- A welded frame of square tube stands on a sweeper's deck and carries the control units and roof lidar. This is the foot under each of its two uprights.
- Upright: tube 30 x 30 x 2, standing on the middle of the foot.
- Deck: two M8 threads, 80 mm apart across the machine, with the upright midway between.
- Load: 12 kg on the two feet together, 300 mm above the deck, with jolts of 3 g fore and aft when a wheel hits a kerb.
- The lidar must not wobble.
- The frame comes off as one piece for repairs.
- 600 a year.

A jolt gives 12 x 9.81 x 3 = 353 N, or 53 N m at each foot. The foot tips about its front or rear edge, so its size fore and aft matters: 42 mm gives the bolts a lever of 21 mm, and each then pulls with about 1.3 kN.

That pull bends the plate between bolt and tube, 25 mm apart. In S235 8 mm thick the stress is 1,262 x 25 / 448 = 70 MPa. At 4 mm it would be four times that, 280 MPa, and the foot would yield and the lidar lean. So the foot is thicker than most sheet work.

It is laser cut, 42 x 104 mm with 6 mm corners. The 6 mm of plate left ahead of the tube and behind it takes the weld. The two holes are 9 mm, which lets a welded frame with slightly wrong spacing still go onto its threads.

CAD program (build123d, mm):

```python
"""Frame foot."""

from functools import cache
from build123d import *

SIDES = (-1, 1)
CLEAR = {3: 3.4, 4: 4.5, 5: 5.5, 6: 6.6, 8: 9, 10: 11}
FRAME_TUBE = 30
FRAME_FOOT_PITCH = 80
FOOT_T = 8


def holes(points, d):
    with Locations(*points):
        Circle(d / 2, mode=Mode.SUBTRACT)


@cache
def make_frame_foot():
    with BuildPart() as foot:
        with BuildSketch():
            RectangleRounded(FRAME_TUBE + 12, FRAME_FOOT_PITCH + 24, 6)
            holes([(0, s * FRAME_FOOT_PITCH / 2) for s in SIDES], CLEAR[8])
        extrude(amount=FOOT_T)
    return foot.part


result = make_frame_foot()
```
